A keyboard drawer runs on two ball slides, and each slide needs a support that holds it above a flat steel surface. Eighty supports are needed a year.

Datum: the slide's front end, on its centre line, on the face that lies against the support. Sizes in mm.

- Slide: 350 long, 35 high, M4 threads on its centre line 40 and 220 from the front.
- Steel surface: 29.5 below the datum.
- Drawer travel: 250. At worst 100 N acts on the drawer's front edge when open, which puts 133 N down on each front screw and 83 N up on each rear one. The load acts up to 12.7 from the support's face.
- Free room: 29 to the side away from the drawer, 56 above the steel surface, 8 in front of the datum and 356 behind.
- One pattern should serve both left and right.

An angle is the least that does this: a wall for the slide and a foot on the steel surface. I fold it from 2 mm steel, 350 mm long to back the whole slide. The wall is 48 mm high, just over the slide's top edge at 47 mm. The foot is 25 mm wide and turns away from the drawer, inside the 29 mm allowed, and is spot-welded down.

The front screw is the hard case. 133 N at 12.7 mm bends the wall by 1,690 N·mm. If only 100 mm of its length helps, that is 1,690 / (100 × 2² / 6) = 25 MPa, which mild sheet carries easily.

Turning one bracket end for end makes the other hand, but the slide's holes aren't symmetrical. So I pierce both patterns: four 4.5 mm holes, 45 and 135 mm either side of the middle. Two are always spare, and there is no wrong bracket to pick up.

CAD program (build123d, mm):

```python
"""Slide bracket. Pierced alike from both ends, so that it serves on either side.

The origin is on the steel surface, at the middle of the bracket's length, in the face that bears the slide; z is up.
It is drawn as the right-hand one, its front toward -y, so the brief's datum is at (0, -175, 29.5)."""

from build123d import *

SKIN = 1.5
THICK = 2
CLEAR = {3: 3.4, 4: 4.5, 5: 5.5, 6: 6.6, 8: 9}  # ISO 273, medium
RECESS_Z = 678
DRAWER_Z = 709
SLIDE_L = 350
SLIDE_SCREW_Y = (40, 220)
BRACKET_Z, BRACKET_H, BRACKET_FOOT = RECESS_Z + SKIN, 48, 25
X = Vector(1, 0, 0)
Z = Vector(0, 0, 1)
CUT = Mode.SUBTRACT
SIDES = (-1, 1)


def bend_section(plane, t):
    with BuildSketch(plane) as section:
        with Locations((-2 * t, 2 * t)):
            Circle(2 * t)
            Circle(t, mode=CUT)
            Rectangle(2 * t, 2 * t, align=(Align.MIN, Align.MAX), mode=Mode.INTERSECT)
    return section.sketch


def leg_section(plane, t, height):
    with BuildSketch(plane) as section:
        with Locations((0, 2 * t)):
            Rectangle(t, height - 2 * t, align=(Align.MAX, Align.MIN))
    return section.sketch


def flange(at, out, length, height, t, toward=-Z, closed=False):
    """A square bend and its leg. at: the middle of the outer corner, 2 t beyond the web's edge.
    closed: the leg runs on to meet its neighbours."""
    plane = Plane(at, x_dir=out, z_dir=out.cross(toward))
    extrude(bend_section(plane, t), length / 2, both=True)
    extrude(leg_section(plane, t, height), length / 2 + (t - 0.2) * closed, both=True)


with BuildPart() as bracket:
    with BuildSketch(), Locations((2 * THICK, 0)):
        Rectangle(BRACKET_FOOT - 2 * THICK, SLIDE_L, align=(Align.MIN, Align.CENTER))
    extrude(amount=THICK)
    flange((0, 0, 0), -X, SLIDE_L, BRACKET_H, THICK, Z)
    with Locations([Plane((0, end * (y - SLIDE_L / 2), DRAWER_Z - BRACKET_Z), z_dir=X) for y in SLIDE_SCREW_Y for end in SIDES]):
        Hole(CLEAR[4] / 2)

result = bracket.part
```
